Inside a rod actuator an aluminium slider runs at up to 250 mm/s in a greased, anodised aluminium tube, and this ring must guide it and keep it from turning under the screw's 1.4 N m. The tube's bore is 50 mm round with two flats 42 mm apart and 4 mm corner radii; the ring sits on a step of the slider that is 46 mm round with flats 38 mm apart, has the same radii and is 15 mm long, between a shoulder and the ball nut's flange, both 48 mm round with flats 40 mm apart. The tube is 277 mm long and closed at both ends; its one small breather is 95 mm from the motor's end. The room is at 5 to 35 °C, the actuator works all day, and 300 rings are needed a year.

Aluminium sliding on aluminium would gall, so the ring is acetal, which runs well on an anodised bore with a little grease. It follows the bore's shape outside, but for two air grooves, and the step's inside, with a wall of 1.9 mm, and sits between shoulder and flange, which hold it without glue or screws. It is 14.9 mm long, 0.1 mm shorter than its step: over 30 K it grows 0.04 mm more than the step, and a ring longer than its step would keep the nut's flange off the slider.

The fit is the real decision. Over 30 K, acetal grows about 0.13 mm more than aluminium across 50 mm, so I make the ring 0.15 mm smaller than the bore. On the step it has only 0.05 mm.

The flats are 24.6 mm wide between their corners, so the torque presses with only about 60 N at their edges. The play in the bore lets the ring turn by 0.35° either way, which on a 5 mm lead moves the rod by 0.005 mm. I mill the ring from solid; the 4 mm inside corners admit a stiff cutter, and a 10 mm one cuts each air groove in one pass along its flat.

With plain flats, the ring would also work as a piston. Clean and cool, its gap of 0.075 mm a side would let the air by against about 35 N at 250 mm/s; warm and greased it would all but shut, and once the ring had passed the breather, the air caught behind the slider could push back with over 300 N. So a groove 10 mm wide and 1 mm deep runs along the middle of each outer flat, from end to end. The air passes with about 1 N, the flats' edges still take the torque, and 0.9 mm of wall is left under the grooves.

The model, in FreeCAD:

```python
"""Guide ring."""

import math

import FreeCAD as App
import Part
from FreeCAD import Vector

TUBE_BORE = 50
TUBE_FLATS = 42
BORE_CORNER = 4
RING_L = 15  # the slider's step
RING_END_PLAY = 0.1  # keeps the ball nut's flange on the slider
RING_PLAY = 0.15
RING_SEAT = 4
AIR_GROOVE_W = 10
AIR_GROOVE_D = 1


def bore_section(play=0):
    """The tube's bore; its two flats keep the slider from turning."""
    radius = (TUBE_BORE - play) / 2
    flat = (TUBE_FLATS - play) / 2

    # centre of the corner's arc, which touches both the flat and the circle
    cx = flat - BORE_CORNER
    cy = math.sqrt((radius - BORE_CORNER) ** 2 - cx**2)
    angle = math.atan2(cy, cx)
    mx = cx + BORE_CORNER * math.cos(angle / 2)
    my = cy + BORE_CORNER * math.sin(angle / 2)
    tx = radius * math.cos(angle)
    ty = radius * math.sin(angle)

    edges = [
        Part.LineSegment(Vector(flat, -cy, 0), Vector(flat, cy, 0)),
        Part.Arc(Vector(flat, cy, 0), Vector(mx, my, 0), Vector(tx, ty, 0)),
        Part.Arc(Vector(tx, ty, 0), Vector(0, radius, 0), Vector(-tx, ty, 0)),
        Part.Arc(Vector(-tx, ty, 0), Vector(-mx, my, 0), Vector(-flat, cy, 0)),
        Part.LineSegment(Vector(-flat, cy, 0), Vector(-flat, -cy, 0)),
        Part.Arc(Vector(-flat, -cy, 0), Vector(-mx, -my, 0), Vector(-tx, -ty, 0)),
        Part.Arc(Vector(-tx, -ty, 0), Vector(0, -radius, 0), Vector(tx, -ty, 0)),
        Part.Arc(Vector(tx, -ty, 0), Vector(mx, -my, 0), Vector(flat, -cy, 0)),
    ]
    return Part.Face(Part.Wire([edge.toShape() for edge in edges]))


length = RING_L - RING_END_PLAY
piece = bore_section(RING_PLAY).extrude(Vector(0, 0, length))
piece = piece.cut(bore_section(RING_SEAT - 0.05).extrude(Vector(0, 0, length)))
for side in (-1, 1):
    x = side * (TUBE_FLATS - RING_PLAY) / 2
    groove = Part.makeBox(
        2 * AIR_GROOVE_D, AIR_GROOVE_W, length, Vector(x - AIR_GROOVE_D, -AIR_GROOVE_W / 2, 0)
    )
    piece = piece.cut(groove)  # the air in the tube passes here

result = piece
Part.show(result)
```
